This housing bolts a 100 W servo motor to its machine, carries the stator and front bearing (137 N across), and leads 24 W of heat to the flange; 30,000 a year, IP55. Measured back from the mounting face, it meets a 22 x 6 bearing ending at 8 with its spring's seat at 0.8, a 54 mm stator from 9 to 22 with a 2.5 mm pin at 17 and 0°, and at 35.5 a rear bracket with a 55 mm register 3.6 long, four M3 screws at radius 30.5 from 60°, and a 2 mm pin at radius 29.6, 23°. In front are a 60 mm square flange, a 50 h7 spigot 3 high, four M5 screws on a 70 circle put in from behind, and a 38.95 mm seal disc seated 0.5 ahead; on the 0° side a 32.6 x 14 socket sits 27.1 back and 2 aside, with M2 screws 27.8 apart, a lead window 29.9 back and an M3 earth screw 25.3 back, 9 aside.

Heat, low mass and 30,000 a year point to a die casting in aluminium A380, with its seats, faces and holes machined. The body is a square whose corners are cut back by channels centred on the M5 holes. They are 10.9 mm wide at their narrowest, so an 8.5 mm screw head and its key go straight in.

The stator's bore is 54.1 mm, which leaves 0.05 mm all round for heat-conducting resin. A turned relief at the bore's end lets the stack sit flat on its shoulder. The bearing's boss stands inward from the front wall, inside the coil ends, so it adds no length.

The outside has 0.5° of draft behind the flange. Turned seats carry about 0.5 mm of stock. The M3 threads for the bracket are 8.5 mm deep, nearly three diameters. The socket's M2 holes are blind, because those screws stand outside its gasket.

CAD program (CadQuery, mm):

```python
"""Front housing."""

import math
import cadquery as cq

FLANGE, FLANGE_T, FLANGE_R = 60, 6, 4.5
MOUNT_PCD, MOUNT_HOLE = 70, 5.5
SPIGOT_D, SPIGOT_H = 50, 3
HOUSING_L = 35.5
HOUSING_CHANNEL, HOUSING_LIP = 19.3, 0.6  # from the middle to the channel's walls; radius of its lips
DIE_LINE, DIE_STEP = 26.5, 0.1  # the line that a die insert leaves round the housing
SCREW_R = 30.5
BODY_SCREW_ANGLE = 60
SEAM_EDGE, SEAM_L = 0.4, 0.7  # the housing's outer edges are broken at its seam with the rear bracket
STOCK = 0.5
LEAD_IN = 0.4
LONG_DRAFT = 0.5
OUTER_DRAFT = 1
CORE_DRAFT = 1.2
BOSS_DRAFT = 3
M2 = 2
M3 = 3
M2_PITCH = 0.4
M3_PITCH = 0.5
BODY_THREAD_L = 8.5
HOLDER_D = 39
HOLDER_SEAT = 0.5
FRONT_OD = 22
BEARING_W = 6
SEAT_PLAY = 0.01
WAVE_H = 1.2
WAVE_SEAT_Z = -0.8
FRONT_BEARING_Z = WAVE_SEAT_Z - WAVE_H - BEARING_W  # its rear face
FRONT_WALL, FRONT_FILLET, FRONT_HOLE, FRONT_BOSS_D = 1.5, 1.5, 16.6, 26.4
REGISTER_D = 55
REGISTER_DEPTH = 3.9
STATOR_PIN_D, STATOR_PIN_GRIP, STATOR_PIN_L, STATOR_PIN_X, STATOR_PIN_Z = 2.5, 0.015, 4, 25.9, -17
BRACKET_PIN_D = 2
BRACKET_PIN_L = 6
BRACKET_PIN_OUT = 2.5
BRACKET_PIN_R = 29.6
BRACKET_PIN_ANGLE = 23
STATOR_D = 54
STATOR_PLAY = 0.1
STACK_Z = -9
RELIEF_W = 1
RELIEF_DEPTH = 0.2
POWER_Z = -27.1
POWER_SEAT = 29.4
WINDOW, WINDOW_DEPTH, SEAT_R, SEAT_ROOM = (13, 4), 4, 3, 1
SOCKET_THREAD_L, SOCKET_DRILLED = 2.8, 3.4  # blind, since the screws stand outside the gasket
HOOD_AT = (2, 0)
HOOD_BASE = (32.6, 14)
HOOD_SCREW_Y = 13.9
POWER_WINDOW_AT = (0, -2.8)
EARTH_AT = (9, 1.8)
EARTH_DRILLED = 5.5
MOUNT_XY = MOUNT_PCD / 2 * math.cos(math.radians(45))


def polar(r, angle):
    return r * math.cos(math.radians(angle)), r * math.sin(math.radians(angle))


def ring_of(r, count, first=0):
    return [polar(r, first + 360 / count * k) for k in range(count)]


def slope(length, angle):
    return length * math.tan(math.radians(angle))


BODY_SCREWS = ring_of(SCREW_R, 4, BODY_SCREW_ANGLE)
MOUNT_HOLES = ring_of(MOUNT_PCD / 2, 4, 45)
BRACKET_PIN = polar(BRACKET_PIN_R, BRACKET_PIN_ANGLE)
HOOD_SCREWS = [(HOOD_AT[0] + side * HOOD_SCREW_Y, 0) for side in (-1, 1)]


def turned(points):
    """The half section through (radius, z) points, turned about z."""
    return cq.Workplane("XZ").polyline(points).close().revolve(360, (0, 0, 0), (0, 1, 0))


def rounded(width, height, r):
    return cq.Sketch().rect(width, height).vertices().fillet(r).reset()


def body_section(z, inset, lip):
    """The body's outline; each channel's root is centred on a mounting hole."""
    half, channel = FLANGE / 2 - inset, HOUSING_CHANNEL - inset
    pitch = 2 * channel + FLANGE / 2
    return (
        cq.Sketch()
        .rect(2 * half, 2 * half)
        .rarray(pitch, pitch, 2, 2)
        .rect(FLANGE / 2, FLANGE / 2, mode="s")
        .reset()
        .vertices("not (>X or <X or >Y or <Y)")
        .fillet(MOUNT_XY - channel)
        .reset()
        .vertices(">X or <X or >Y or <Y")
        .fillet(lip)
        .reset()
        .moved(cq.Location((0, 0, z)))
    )


def drilled_depth(pitch, thread):
    return thread + 3 * pitch


def tapped(d, pitch, thread, drilled=None):
    """A blind tapped hole from z = 0 upward, with the drill's point."""
    drill, deep = (d - pitch) / 2, drilled or drilled_depth(pitch, thread)
    return turned([(0, 0), (d / 2, 0), (d / 2, thread), (drill, thread), (drill, deep), (0, deep + slope(drill, 20))])


def drilled_hole(d, depth):
    """A blind hole from z = 0 upward, with the drill's point."""
    return turned([(0, 0), (d / 2, 0), (d / 2, depth), (0, depth + slope(d / 2, 20))])


FRONT_SEAT_R, STATOR_SEAT_R = (FRONT_OD + SEAT_PLAY) / 2, (STATOR_D + STATOR_PLAY) / 2
HOUSING_RECESS = [(HOLDER_D / 2 + LEAD_IN, SPIGOT_H), (HOLDER_D / 2, SPIGOT_H - LEAD_IN), (HOLDER_D / 2, HOLDER_SEAT), (FRONT_HOLE / 2, HOLDER_SEAT)]
HOUSING_POCKET = [(FRONT_SEAT_R + LEAD_IN, FRONT_BEARING_Z), (FRONT_SEAT_R, FRONT_BEARING_Z + LEAD_IN), (FRONT_SEAT_R, WAVE_SEAT_Z), (FRONT_HOLE / 2, WAVE_SEAT_Z)]
HOUSING_BORE = [(REGISTER_D / 2 + LEAD_IN, -HOUSING_L), (REGISTER_D / 2, -HOUSING_L + 2 * LEAD_IN), (REGISTER_D / 2, -HOUSING_L + REGISTER_DEPTH),
                (STATOR_SEAT_R, -HOUSING_L + REGISTER_DEPTH + LEAD_IN), (STATOR_SEAT_R, STACK_Z)]


def housing_casting():
    """Parted at the back of the flange."""
    rear = -HOUSING_L - STOCK
    drawn = slope(DIE_LINE - FLANGE_T, LONG_DRAFT)
    shrunk = drawn + DIE_STEP
    seam_z = SEAM_L - HOUSING_L
    at_seam = shrunk + slope(-seam_z - DIE_LINE, LONG_DRAFT)
    at_rear = at_seam + SEAM_EDGE

    casting = (
        cq.Workplane("XY", origin=(0, 0, -FLANGE_T))
        .placeSketch(rounded(FLANGE, FLANGE, FLANGE_R))
        .extrude(FLANGE_T, taper=OUTER_DRAFT)
    )
    for top, bottom in (
        ((-FLANGE_T, 0, HOUSING_LIP), (-DIE_LINE, drawn, HOUSING_LIP - drawn)),
        ((-DIE_LINE, shrunk, HOUSING_LIP - shrunk), (seam_z, at_seam, HOUSING_LIP - at_seam)),
        ((seam_z, at_seam, HOUSING_LIP - at_seam), (-HOUSING_L, at_rear, HOUSING_LIP - at_seam)),
    ):
        casting = casting.union(
            cq.Workplane("XY").placeSketch(body_section(*top), body_section(*bottom)).loft(ruled=True)
        )

    # the core, with the bearing's boss standing in it
    core_r, boss_r = STATOR_D / 2 - STOCK / 2, FRONT_BOSS_D / 2
    core = (
        turned([
            (0, rear),
            (core_r, rear),
            (core_r - slope(-rear - FRONT_WALL, CORE_DRAFT), -FRONT_WALL),
            (boss_r + slope(-FRONT_BEARING_Z - FRONT_WALL, BOSS_DRAFT), -FRONT_WALL),
            (boss_r, FRONT_BEARING_Z),
            (0, FRONT_BEARING_Z),
        ])
        .faces(">Z")
        .edges()
        .fillet(FRONT_FILLET)
    )
    return casting.cut(core)


STATOR_PIN_HOLE, BRACKET_PIN_IN = STATOR_PIN_D - STATOR_PIN_GRIP, BRACKET_PIN_L - BRACKET_PIN_OUT

spigot = cq.Workplane("XY").circle(SPIGOT_D / 2).extrude(SPIGOT_H).faces(">Z").edges().chamfer(LEAD_IN)
bores = turned([(0, SPIGOT_H), *HOUSING_RECESS, *HOUSING_POCKET[::-1], (FRONT_SEAT_R + LEAD_IN, STACK_Z),
                *HOUSING_BORE[::-1], (0, -HOUSING_L)])
housing = housing_casting().union(spigot).cut(bores)

# relief, so that the stator seats on its shoulder
housing = housing.cut(
    cq.Workplane("XY", origin=(0, 0, STACK_Z)).circle(STATOR_SEAT_R + RELIEF_DEPTH).extrude(-RELIEF_W)
)

housing = housing.cut(cq.Workplane("XY").pushPoints(MOUNT_HOLES).circle(MOUNT_HOLE / 2).extrude(-FLANGE_T))
body_thread = tapped(M3, M3_PITCH, BODY_THREAD_L)
for x, y in BODY_SCREWS:
    housing = housing.cut(body_thread.translate((x, y, -HOUSING_L)))
housing = housing.cut(drilled_hole(BRACKET_PIN_D, BRACKET_PIN_IN).translate((*BRACKET_PIN, -HOUSING_L)))
housing = housing.cut(
    cq.Workplane("YZ", origin=(STATOR_PIN_X, 0, STATOR_PIN_Z)).circle(STATOR_PIN_HOLE / 2).extrude(2 * STATOR_PIN_L)
)

# The milled seat of the socket, the window for its leads, its two M2 holes and the earth screw's hole
seat = cq.Workplane("YZ", origin=(POWER_SEAT, 0, POWER_Z))
hood = rounded(*[side + SEAT_ROOM for side in HOOD_BASE], SEAT_R).moved(cq.Location((*HOOD_AT, 0)))
housing = housing.cut(seat.placeSketch(hood).extrude(1))
housing = housing.cut(seat.pushPoints([POWER_WINDOW_AT]).slot2D(*WINDOW).extrude(-WINDOW_DEPTH))
socket_thread = tapped(M2, M2_PITCH, SOCKET_THREAD_L, SOCKET_DRILLED).rotate((0, 0, 0), (0, 1, 0), -90)
for y, z in HOOD_SCREWS:
    housing = housing.cut(socket_thread.translate((POWER_SEAT, y, POWER_Z + z)))
housing = housing.cut(
    cq.Workplane("YZ", origin=(POWER_SEAT, EARTH_AT[0], POWER_Z + EARTH_AT[1])).circle(M3 / 2).extrude(-EARTH_DRILLED)
)

result = housing
```
